A small electric motor has to stand upright on the end of a quadcopter's wooden arm and come off again with a hex key. The motor has a mounting tube of 5.98 mm diameter that is free for 6 mm below a 7 mm flange, and its shaft sticks out 1.75 mm below the tube. The arm's tip is flat, 2 mm thick and round with a 10.5 mm radius. It has four 2.2 mm holes on a 15 mm circle, and M2 cap screws with 3.8 mm heads go in the two that lie across the arm.

The propeller pulls up with 1.6 N and twists the tube with up to 19.5 mN m. The motor may run 30 K above the air around it. Quantity is 400 a year.

The tube needs 19.5 / 3 = 6.5 N of grip at its surface, and it has to hold warm. Aluminium doesn't creep under a screw point as plastic would. The collar is turned from bar and the cross-shaped base is milled.

The collar is 8.5 mm high with a 6 mm bore. The tube fills the top 6 mm, so the shaft's end stays 0.75 mm above the arm. Two M2 set screws enter at 5.5 mm height, halfway up the gripped length. The collar's 10 mm diameter gives a 2 mm wall, which a 2 mm long set screw just fills, and leaves 0.6 mm to the cap screws' heads.

The base is 1.5 mm thick. Its four ears are 5.5 mm wide and reach 10 mm, inside the arm's tip, with 3 mm radii at the roots. All four are drilled, though two stay empty. A 0.3 mm chamfer leads the tube in.

The model, in CadQuery:

```python
"""Motor foot."""

import math
import cadquery as cq

M2_CLEAR = 2.2
FOOT_T = 1.5
EAR_W, EAR_REACH, EAR_CORNER_R, EAR_ROOT_R = 5.5, 10, 2, 3
FOOT_PCD = 15
COLLAR_D, COLLAR_H = 10, 8.5
SET_SCREW_Z = 5.5
SET_SCREW_D = 2
LEAD_IN = 0.3
FOOT_BORE = 6                        # for the motor's 6 mm mounting tube


def foot_plate():
    """The foot's four-armed cross."""
    return (
        cq.Workplane("XY")
        .rect(2 * EAR_REACH, EAR_W)
        .extrude(FOOT_T)
        .union(cq.Workplane("XY").rect(EAR_W, 2 * EAR_REACH).extrude(FOOT_T))
        .edges("|Z")
        .filter(lambda e: math.hypot(e.Center().x, e.Center().y) > EAR_REACH)
        .fillet(EAR_CORNER_R)
        .edges("|Z")
        .filter(lambda e: math.hypot(e.Center().x, e.Center().y) < EAR_W)
        .fillet(EAR_ROOT_R)
    )


collar = cq.Workplane("XY").circle(COLLAR_D / 2).extrude(COLLAR_H)
set_screw = (
    cq.Workplane("XZ", origin=(0, 0, SET_SCREW_Z))
    .circle(SET_SCREW_D / 2)
    .extrude(COLLAR_D, both=True)
)

result = (
    foot_plate()
    .union(collar)
    .faces(">Z").workplane(origin=(0, 0, 0))
    .hole(FOOT_BORE)
    .faces(">Z").edges()
    .chamfer(LEAD_IN)
    .faces("<Z").workplane(origin=(0, 0, 0))
    .polarArray(FOOT_PCD / 2, 0, 360, 4)
    .hole(M2_CLEAR)
    .cut(set_screw)
)
```
